At the upper end of each link of an arm support sits the lower half of a 45 mm ball, the fixed side of a vertical swivel. From the ball's centre upward: a 28 mm thrust washer lies at 7.5 mm, and the turning half above starts at 0.8 mm with a recess at least 28.6 mm across. Inside run two drawn-cup needle bearings, 21 x 12 and 19 x 12 mm, centred at 1.5 and -11 mm. A turning retainer, 18.4 mm across with a 13 mm neck, must catch under this part with its face at -18.8 mm, so that the swivel can't be pulled apart. A carbon tube, 16 mm inside and 20 outside, starts 26.8 mm out on an axis falling at 27.2 degrees, with a 2 mm keyway on its level side. The tilting load is 43 N m in a proof test. Make 600 a year.

The two bearings form a stack 24.5 mm long. Sunk wholly below the split it would break out of a ball of 22.5 mm radius, so a boss lifts the upper one to 7.5 mm. At 27 mm across the boss keeps 3 mm of wall round the cup and fits the recess above.

The bore is stepped. The smaller cup drops through the larger one's seat and each stops on its own shoulder, so both seats are bored from one side in one setting. At 43 N m the bearings load their seats with 43/0.0125 = 3.4 kN, which is only 15 MPa on the smaller one, 19 x 12 mm. The reason for 7075 is the spigot: the same moment bends its 15.95 mm root to 43000/398 = 108 MPa, and the sharp step there at least doubles that, too near the 276 MPa at which 6061-T6 yields. Below the bearings a lip 1.5 mm thick, with a 14.5 mm hole, leaves the retainer 0.3 mm of float.

I turn the piece as a whole ball about its neck, and then cut it down on an angle plate. Its spigot has two 15.95 mm lands that centre it in the tube, a waist for 0.15 mm of glue, and a hole for a 2 mm dowel that sets the angle.

CAD program (CadQuery, mm):

```python
"""Socket."""

from math import atan2, cos, degrees, hypot, radians, sin, sqrt
import cadquery as cq

DOWEL_PRESS = 0.02
LEAD = 0.4  # lead-in chamfer
UPPER_CUP = (15, 21, 12)
LOWER_CUP = (13, 19, 12)
CUP_PRESS = 0.03
RUN = 150
RISE = 77
SLOPE = degrees(atan2(RISE, RUN))
BALL_R, SPLIT, NECK_BLEND = 22.5, 0.8, 8
TUBE_D = 20
TUBE_L = 115
NECK = (hypot(RUN, RISE) - TUBE_L) / 2
SPIGOT_D, SPIGOT_L, SPIGOT_BORE, SPIGOT_DEPTH = 15.7, 26, 10.5, 18  # 0.15 glue line
LAND_D, ROOT_LAND, TIP_LAND = 15.95, 5, 3  # two lands centre the spigot in the tube's reamed end
KEY_D, KEY_L, KEY_AT, KEY_PROUD = 2, 6, 3, 1  # a dowel on the neutral axis clocks each end in the tube
BOSS_D, BOSS_TOP = 27, 7.5
(_, SEAT_D, CUP_W), (_, LOW_SEAT_D, _) = UPPER_CUP, LOWER_CUP
SPAN = 12.5
LIP_HOLE = 14.5
LIP_T = 1.5
RETAINER_HOLE = 19


def seat(d, depth):
    """A bored seat with a lead-in, down from the origin."""
    return (
        cq.Workplane("XZ")
        .polyline([(0, 0), (d / 2 + LEAD, 0), (d / 2, -LEAD), (d / 2, -depth), (0, -depth)])
        .close()
        .revolve(360, (0, 0, 0), (0, 1, 0))
    )


CUP_STEP = BOSS_TOP - CUP_W  # the upper bearing's shoulder


def floor_of(span):
    """Height of the lower bearing's underside."""
    return CUP_STEP - span


def cup_seats(span):
    """A stepped bore: the lower bearing drops through the upper one's seat, and each stops on its own shoulder."""
    upper = seat(SEAT_D - CUP_PRESS, CUP_W).translate((0, 0, BOSS_TOP))
    lower = seat(LOW_SEAT_D - CUP_PRESS, span).translate((0, 0, CUP_STEP))
    return upper.union(lower)


GLUE_FROM, GLUE_TO = NECK + ROOT_LAND, NECK + SPIGOT_L - TIP_LAND
GLUE_RELIEF = [(LAND_D / 2, GLUE_FROM), (SPIGOT_D / 2, GLUE_FROM + 1), (SPIGOT_D / 2, GLUE_TO - 1), (LAND_D / 2, GLUE_TO)]
KEY_HOLE = KEY_L - KEY_PROUD + 0.5


def ball_blank():
    """A whole ball with its neck and spigot along z, as it leaves the lathe."""
    r, land, hollow, end = TUBE_D / 2, LAND_D / 2, SPIGOT_BORE / 2, NECK + SPIGOT_L
    blend_x = r + NECK_BLEND
    blend_y = sqrt((BALL_R + NECK_BLEND) ** 2 - blend_x**2)
    k = BALL_R / (BALL_R + NECK_BLEND)
    touch = (blend_x * k, blend_y * k)
    return (
        cq.Workplane("XZ")
        .moveTo(0, -BALL_R)
        .threePointArc((BALL_R, 0), touch)
        .tangentArcPoint((r, blend_y), relative=False)
        .polyline(
            [(r, NECK), (land, NECK), *GLUE_RELIEF, (land, end - 1), (land - 1, end),
             (hollow, end), (hollow, end - SPIGOT_DEPTH), (0, end - SPIGOT_DEPTH - 0.6 * hollow)],
            includeCurrent=True,
        )
        .close()
        .revolve(360, (0, 0, 0), (0, 1, 0))
    )


SPLIT_PLANE = cq.Plane(
    origin=(0, 0, 0), xDir=(0, 1, 0), normal=(cos(radians(SLOPE)), 0, -sin(radians(SLOPE)))
)  # looks out of the half ball


def keyed_ball():
    key_hole = (
        cq.Workplane("XZ", origin=(0, LAND_D / 2, NECK + KEY_AT))
        .circle((KEY_D - DOWEL_PRESS) / 2)
        .extrude(KEY_HOLE)
    )
    return ball_blank().cut(key_hole)


def make_socket():
    split = cq.Workplane(SPLIT_PLANE)
    around_boss = split.workplane(offset=-SPLIT).circle(2 * BALL_R).circle(BOSS_D / 2).extrude(2 * BALL_R)
    above_boss = split.workplane(offset=BOSS_TOP).circle(BALL_R).extrude(BALL_R)
    lip_hole = split.circle(LIP_HOLE / 2).extrude(2 * BALL_R, both=True)
    seats = cup_seats(SPAN).val().moved(cq.Location(SPLIT_PLANE))
    retainer = split.workplane(offset=floor_of(SPAN) - LIP_T).circle(RETAINER_HOLE / 2).extrude(-BALL_R)
    return (
        keyed_ball()
        .cut(around_boss)
        .cut(above_boss)
        .cut(lip_hole)
        .cut(cq.Workplane(obj=seats))
        .cut(retainer)
    )


result = make_socket()
```
